The servo's output: it turns the horn with 6.5 N·m, while the steering link pulls 260 N sideways at z = 20.4. z = 0 is the lower face of its teeth.

- Driving pinion: 15 teeth, module 0.6, 20°, shift +0.35, 17.1 mm away, toothed from z = 2.1 to 7.8. Its own wheel, 24.6 mm across, spans z = 7.8 to 10.3.
- Bearings 8 x 16 x 4: one at z = 0 to 4 on a fixed post, one at z = 10.6 to 14.6 in the cover.
- Shaft O-ring 8 x 1 at z = 15.5, exposed to mud.
- Horn: above z = 16.9, 15-tooth vee spline 7.6 mm across, M3 screw, shaft end z = 22.4.
- Potentiometer: plastic blade 4 x 2 mm, from z = 4.1 to 6.7, must follow without play.
- Stop: a 2.5 x 8 mm spring pin at radius 9.85, its top at z = 10.2.

Cover and gear must come apart by hand. 10,000 a year.

Wheel, shaft and spline are one piece of 16MnCr5, so no joint carries the 6.5 N·m. It is turned, milled, hobbed, case-hardened, ground and nickel plated.

The centre distance gives 42 teeth. The 7.2 mm face is deep enough to house the lower bearing in a 16.01 mm recess, a push fit that lifts off. Behind it a slot 1.97 mm wide pinches the 2 mm blade, which removes its play.

The pinion's wheel passes 4.8 mm from the shaft's axis, so the collar is 9 mm and clears it by 0.3 mm. The upper journal is 8.009 mm, tight in its bearing. The O-ring's track is ground to 7.94 mm to leave room for nickel.

The spline is the shaft's weakest section: with a 6.1 mm root and the M3 thread inside, torsion is 16 x 6500 x 6.1 / (π x (6.1⁴ - 3⁴)) = 155 MPa. A hole 5 mm deep in the wheel takes the stop pin.

The model, in CadQuery:

```python
"""Output gear."""

import math
import cadquery as cq

MESH = [(0.3, 13, 81, 0.4), (0.4, 13, 62, 0.35), (0.5, 12, 48, 0.4), (0.6, 15, 42, 0.35)]
PRESSURE_ANGLE = 20
BACKLASH = {0.3: 0.04, 0.4: 0.04, 0.5: 0.025, 0.6: 0.02}
WHEEL = [(m, z2, -x) for m, _, z2, x in MESH]
Z_WHEEL = {1: (36.7, 38.1), 2: (38.6, 40.3), 3: (46.5, 49), 4: (38.7, 45.9)}  # faces that pass each other clear all end play
BREAK = 0.2
LEAD_IN = 0.3
ROOT_R = 0.5  # inside corners of hardened and of moulded pieces
SPLINE_D, SPLINE_TEETH, Z_SPLINE_TOP = 7.6, 15, 61.1  # 15-tooth spline of giant servo horns
SPLINE_ROOT_D, SPLINE_EDGE, Z_SPLINE = 6.1, 0.5, 55.2  # straight flanks, 90 degrees apart in each groove
HORN_SCREW, HORN_PITCH, HORN_SINK = 3, 0.5, 4
HORN_TAP_DEPTH, HORN_DRILL_DEPTH = 6.5, 8.5
BEARING_BORE = 8
BEARING_D = 16
BEARING_W = 4
Z_UPPER_BEARING, COLLAR_D = 49.3, 9
JOURNAL_D = BEARING_BORE + 0.009
GEAR_SEAT_D = BEARING_D + 0.01  # the outer rings are push fits, so cover and gear lift off
RELIEF_D = 14.2
RELIEF_H = 0.4
TRACK_D, Z_TRACK = 7.94, 54.8  # the O-ring's track, ground small for its nickel
POT_BLADE, KEY_PINCH, KEY_SLOT_L, KEY_SLOT_R, KEY_DEPTH = 2, 0.03, 5.2, 0.8, 2.6  # the slot pinches the plastic blade
STOP_PIN = (2.5, 8)
Z_STOP_PIN = 40.9
STOP_R = 9.85


def span(heights):
    return heights[1] - heights[0]


def polar(r, angle):
    return r * math.cos(angle), r * math.sin(angle)


def tip_d(module, teeth, shift):
    return module * (teeth + 2 + 2 * shift)


def root_d(module, teeth, shift):
    return module * (teeth - 2.5 + 2 * shift)


def half_tooth(r, module, teeth, shift, thinning):
    """Half the angle that an involute tooth takes at radius r."""
    a = math.radians(PRESSURE_ANGLE)
    b = math.acos(min(module * teeth / 2 * math.cos(a) / r, 1))
    return (math.pi / 2 + 2 * shift * math.tan(a) - thinning / module) / teeth + math.tan(a) - a - math.tan(b) + b


def toothed(gear):
    """Outline of an involute gear with round roots and a tooth on +x."""
    module, teeth, _ = gear
    root, tip, pitch = root_d(*gear) / 2, tip_d(*gear) / 2, 2 * math.pi / teeth
    heel = root + module / 4
    foot = module * teeth / 2 * math.cos(math.radians(PRESSURE_ANGLE))
    middle = (foot + tip) / 2
    a_foot, a_middle, a_tip = (half_tooth(r, *gear, BACKLASH[module]) for r in (foot, middle, tip))
    outline = cq.Workplane().moveTo(*polar(heel, -a_foot))
    for k in range(teeth):
        a = k * pitch
        outline = (
            outline.lineTo(*polar(foot, a - a_foot))
            .threePointArc(polar(middle, a - a_middle), polar(tip, a - a_tip))
            .threePointArc(polar(tip, a), polar(tip, a + a_tip))
            .threePointArc(polar(middle, a + a_middle), polar(foot, a + a_foot))
            .lineTo(*polar(heel, a + a_foot))
            .threePointArc(polar(root, a + pitch / 2), polar(heel, a + pitch - a_foot))
        )
    return outline.close()


low, face = Z_WHEEL[4][0], span(Z_WHEEL[4])
collar, track, spline, top = (z - low for z in (Z_UPPER_BEARING, Z_TRACK, Z_SPLINE, Z_SPLINE_TOP))
journal = collar + BEARING_W

shaft = (
    cq.Workplane("XZ")
    .polyline([
        (0, face), (COLLAR_D / 2, face), (COLLAR_D / 2, collar), (JOURNAL_D / 2, collar), (JOURNAL_D / 2, journal),
        (TRACK_D / 2, journal + BREAK), (TRACK_D / 2, track), (SPLINE_D / 2, spline), (SPLINE_D / 2, top - SPLINE_EDGE),
        (SPLINE_D / 2 - SPLINE_EDGE, top), (0, top),
    ])
    .close()
    .revolve(360, (0, 0, 0), (0, 1, 0))
)
collar_reach = COLLAR_D / 2 + ROOT_R
gear = (
    toothed(WHEEL[3])
    .extrude(face)
    .union(shaft)
    .edges(cq.selectors.BoxSelector(
        (-collar_reach, -collar_reach, face - 0.1), (collar_reach, collar_reach, face + 0.1), boundingbox=True
    ))
    .fillet(ROOT_R)
)

# the spline's vee grooves
half_pitch = math.pi / SPLINE_TEETH
crest = SPLINE_ROOT_D / 2 / (math.cos(half_pitch) - math.sin(half_pitch))  # where the flanks of neighbouring grooves meet
vees = [
    polar(r, -math.pi / 2 + (2 * k + i) * half_pitch)
    for k in range(SPLINE_TEETH)
    for i, r in enumerate((SPLINE_ROOT_D / 2, crest))
]
grooves = cq.Workplane(origin=(0, 0, track)).circle(COLLAR_D / 2).polyline(vees).close().extrude(top - track)
gear = gear.cut(grooves)

# thread for the horn's screw
horn_end = cq.Workplane(origin=(0, 0, top))
gear = gear.copyWorkplane(horn_end).cskHole(HORN_SCREW, HORN_SINK, 90, HORN_TAP_DEPTH)
gear = gear.copyWorkplane(horn_end).hole(HORN_SCREW - HORN_PITCH, HORN_DRILL_DEPTH)

# Seat of the lower bearing, slot for the potentiometer's blade, hole for the stop pin
seat = (
    cq.Workplane("XZ")
    .polyline([
        (0, 0), (GEAR_SEAT_D / 2 + LEAD_IN, 0), (GEAR_SEAT_D / 2, LEAD_IN), (GEAR_SEAT_D / 2, BEARING_W),
        (RELIEF_D / 2, BEARING_W), (RELIEF_D / 2, BEARING_W + RELIEF_H), (0, BEARING_W + RELIEF_H),
    ])
    .close()
    .revolve(360, (0, 0, 0), (0, 1, 0))
)
key_slot = (
    cq.Workplane(origin=(0, 0, BEARING_W + RELIEF_H))
    .rect(KEY_SLOT_L, POT_BLADE - KEY_PINCH)
    .extrude(KEY_DEPTH)
    .edges("|Z")
    .fillet(KEY_SLOT_R)
)
gear = (
    gear.cut(seat)
    .cut(key_slot)
    .copyWorkplane(cq.Workplane(origin=(0, STOP_R, face)))
    .cskHole(STOP_PIN[0], STOP_PIN[0] + 2 * LEAD_IN, 90, Z_WHEEL[4][1] - Z_STOP_PIN)
)

result = gear
```
